A drone's autopilot, satellite receiver and radio sit on one circuit board, 100 x 80 x 1.6 mm, which this piece carries and shields from loose cables in the pod. The board has M2.5 holes on a 90 x 70 mm pattern. Its parts stand up to 22 mm above it, and pins and screw heads need 4 mm below. Plugs enter from above, into sockets along both short ends, over the middle 60 mm. The piece is fixed to two rails by M3 screws on a 118 x 52 mm pattern about its centre, the 118 mm along the board's length. The main spar passes 43 mm from the centre, beside one long side. A separate lid closes the top, but for 12 x 60 mm over the sockets at each short end, and clamps the board at its corners. Everything together weighs under 0.2 kg, at 4 g. The pod is dry but hot in the sun, and the unit is taken out whole for service. 300 a year.

Loads are tiny, under 8 N at 4 g, so room and access decide the shape. The spar leaves 43 mm on one side. With 1 mm walls the box is 104 x 84 mm outside, which clears the spar by 1 mm and the board by 1 mm a side.

Four posts lift the board's underside 6 mm above the mounting face, 5 mm above the floor, and take M2.5 inserts. The walls are 31 mm high, so the tallest part ends 1.4 mm below the rim. Both short ends are open over 60 mm down to the board, and the lid is open above the sockets, so plugs go in from above with the lid on, their leads run out at the ends, and warm air gets out.

The mounting lugs are 2.5 mm thick and stick out at the short ends, where there is room, with 3.4 mm holes for M3. Printed nylon suits thin walls with posts and lugs, stands the heat of a closed pod, and needs no mould for 300 a year.

CAD program (OpenSCAD, mm):

```openscad
// Electronics box.

$fn = 96;
eps = 0.01;

RAIL_X = 59;
BOX = [104, 84];
BOX_H = 31;
BOX_WALL = 1;
BOX_LUG = 26;
BOARD_SEAT = 6;
SOCKET_BAY = [24, 60];
CARRIER_HOLES = [90, 70];
SIDES = [-1, 1];

function grown(size, by) = [size[0] + 2 * by, size[1] + 2 * by];

module at_corners(size) {
    for (i = SIDES, j = SIDES)
        translate([i * size[0] / 2, j * size[1] / 2])
            children();
}

module rounded_rectangle(size, r) {
    offset(r = r)
        square(grown(size, -r), center = true);
}

module lugs() {
    linear_extrude(2.5)
        difference() {
            for (side = SIDES)
                hull()
                    for (i = SIDES)
                        translate([i * RAIL_X, side * BOX_LUG])
                            circle(d = 9);
            at_corners([2 * RAIL_X, 2 * BOX_LUG])
                circle(r = 1.7);
        }
}

module shell() {
    difference() {
        union() {
            linear_extrude(BOX_H)
                rounded_rectangle(BOX, 6);
            lugs();
        }
        translate([0, 0, BOX_WALL])
            linear_extrude(BOX_H)
                rounded_rectangle(grown(BOX, -BOX_WALL), 6 - BOX_WALL);
    }
}

module box() {
    difference() {
        union() {
            shell();
            at_corners(CARRIER_HOLES)
                cylinder(r = 3.6, h = BOARD_SEAT);
        }
        at_corners(CARRIER_HOLES)
            translate([0, 0, BOX_WALL])
                cylinder(r = 1.75, h = BOARD_SEAT - BOX_WALL + eps);
        translate([0, 0, BOX_H])
            rotate([90, 0, 90])
                linear_extrude(2 * BOX[0], center = true)
                    rounded_rectangle([SOCKET_BAY[1], 2 * (BOX_H - BOARD_SEAT)], 4);  // the ends are open for the plugs
    }
}

box();
```
